- Closes the top of the inner fuel tank of a diesel generator set. 400 a year.
- Datum: the tank shell's inlet end, on its centre line. The open shell is 3500 mm long and 1750 mm wide outside, with 5 mm walls. Its end plates, 5 mm thick, stand with their middles 10 mm in from both ends.
- Seven baffles stand every 458.3 mm from 388.3 mm on. Each has a top flange that reaches 44 mm toward the inlet and is 1600 mm long. They carry the full tank, 3.6 t, from side to side.
- Pipe necks of 60.3 mm: at 170, 320, 470, 1550 and 2290 mm, all 820 mm to the far side, and at 3410 mm on the centre line. One of 150 mm: at 3410 mm, 580 mm to the far side.
- Cross tubes, 50 mm wide, with their middles at 0, 1305 and 2680 mm press on it with up to 14.7 kN each (two machine mounts of 7.4 kN).
- Diesel below, a dry closed space above. It must pass an air test.

The lid is one flat plate of S235, 3500 × 1750 × 5 mm, laser-cut with all its holes, so nothing has to be marked out before welding. It is as thick as the shell's walls and flush with their outer faces, so the long seams are plain corner welds made from outside. At the ends it reaches 7.5 mm past the end plates, which leaves a ledge for a fillet weld.

Once the lid is down, nobody can reach the baffles. Each therefore has a row of thirteen 14 mm holes above its flange, 125 mm apart, to be filled with plug welds. These tie the lid to the baffles and keep their upper edges from buckling sideways under the full tank.

The cross tubes press over a baffle or an end plate, so 5 mm plate does not have to span under them. Those at 1305 and 2680 mm also lie on a row of plug welds, which must be ground flush first. The neck holes are 61.5 and 152 mm, which leaves 0.6 and 1 mm all round pipe of nominal size. Rolled pipe may be 1% over size, 60.9 and 151.5 mm; holes only 0.2 mm over the nominal size would be 0.4 and 1.3 mm too small for it. The fillet weld round each neck closes the gap fuel-tight.

CAD program (CadQuery, mm):

```python
"""Inner tank lid. The shell's inlet end lies at x = 780, y points to the far side, and the lid's upper face lies at z = 0."""

import cadquery as cq


def row(middle, pitch, count):
    return [middle + pitch * (i - (count - 1) / 2) for i in range(count)]


def grid(us, vs):
    return [(u, v) for u in us for v in vs]


TANK_T = 5
INNER_X = (780, 4280)
INNER_HALF = 875
BEAM_X = (745, 2085, 3460)
BAFFLE_X = [BEAM_X[1] + i * (BEAM_X[2] - BEAM_X[1]) / 3 for i in range(-2, 5)]  # two of them stand under cross tubes
BAFFLE_FLANGE = 44
PLUG_WELD_D = 14
PLUG_WELD_Y = row(0, 125, 13)
NECK_HOLE = 61.5  # for pipe of 60.3, which may be rolled to 60.9
RELIEF_HOLE = 152  # for pipe of 150, which may be rolled to 151.5
VENT_X = 4190
TANK_PORTS = {"fill": (1250, 820), "gauge": (1100, 820), "level": (950, 820), "supply": (2330, 820), "return": (3070, 820), "vent": (VENT_X, 0)}
TANK_RELIEF = (VENT_X, 580)

lid = (
    cq.Workplane("XY")
    .moveTo(sum(INNER_X) / 2, 0)
    .rect(INNER_X[1] - INNER_X[0], 2 * INNER_HALF)
    .extrude(-TANK_T)
)
lid = lid.pushPoints(list(TANK_PORTS.values())).hole(NECK_HOLE)
lid = lid.pushPoints([TANK_RELIEF]).hole(RELIEF_HOLE)
lid = lid.pushPoints(grid([x - BAFFLE_FLANGE / 2 for x in BAFFLE_X], PLUG_WELD_Y)).hole(PLUG_WELD_D)  # filled by plug welds to the baffles

result = lid
```
